The camera head of our indoor rover is open on its left. Close it with a cover that keeps fingers off the servo and supports the edge of the thin plastic shell round the head.

Positions are from the tilt axis, forward and up:

- The shell's inside is a half cylinder of 33 mm radius behind the axis. It runs on flat, 33 mm above to 76 mm forward, and 33 mm below to 55 mm forward.
- A mounting block has M3 threads at 23 forward, ±14 up. The shell's edge stands 3 mm outboard of the block's face.
- Tabs of the shell lie against the cover's inner side, with M2 holes at 64 forward, 27 up and at 48 forward, 27 down.
- The lens ends 67.6 mm forward, 3 mm below the axis and 37 mm inboard of the block's face. Keep its view free.

It only meets hands. Weight counts, since it sits on top of a mast. We make five a year.

It carries almost nothing, so it is a flat sheet of ABS, routed and drilled. A laser would melt its edge and give off poisonous fumes. Five a year would never pay for a mould. At 3 mm thick it finishes flush with the shell's edge and backs that edge all the way round.

The outline follows the shell's inside: a 33 mm radius behind, then straight along top and bottom. At the front it reaches 76 mm at the brow, drops to 8 mm below the axis, and slopes back to 55 mm at the chin. The cover so stands 8.4 mm ahead of the lens and shades it from this side. Seen from the lens, the side's edge lies atan(37 / 8.4) = 77° off its axis, outside any ordinary view.

Two M3 clearance holes fix it to the block and two M2 ones take the shell's tabs. There is no hole at the axis, so this side is closed.

CAD program (CadQuery, mm):

```python
"""Left cheek, drawn about the tilt axis: x points to the rear, y up, and the inner face lies on z = 0."""

import cadquery as cq

CLEARANCE = {2: 2.4, 3: 3.4, 4: 4.5, 5: 5.5}

HEAD_R = 33
CHEEK_T = 3
BROW_Y, NOSE_Z, CHIN_Y = -76, -8, -55
CHEEK_SCREWS = [(-23, -14), (-23, 14)]
TAB_SCREW = 6
TABS = [(-64, 1), (-48, -1)]       # the wrap's tabs: along the head, and top or bottom
TAB_SCREWS = [(y, s * (HEAD_R - TAB_SCREW)) for y, s in TABS]


result = (
    cq.Workplane("XY")
    .moveTo(0, HEAD_R)
    .lineTo(BROW_Y, HEAD_R)
    .lineTo(BROW_Y, NOSE_Z)
    .lineTo(CHIN_Y, -HEAD_R)
    .lineTo(0, -HEAD_R)
    .threePointArc((HEAD_R, 0), (0, HEAD_R))
    .close()
    .extrude(CHEEK_T)
    .faces(">Z")
    .workplane(origin=(0, 0, CHEEK_T))
    .pushPoints(CHEEK_SCREWS)
    .hole(CLEARANCE[3])
    .pushPoints(TAB_SCREWS)
    .hole(CLEARANCE[2])
)
```
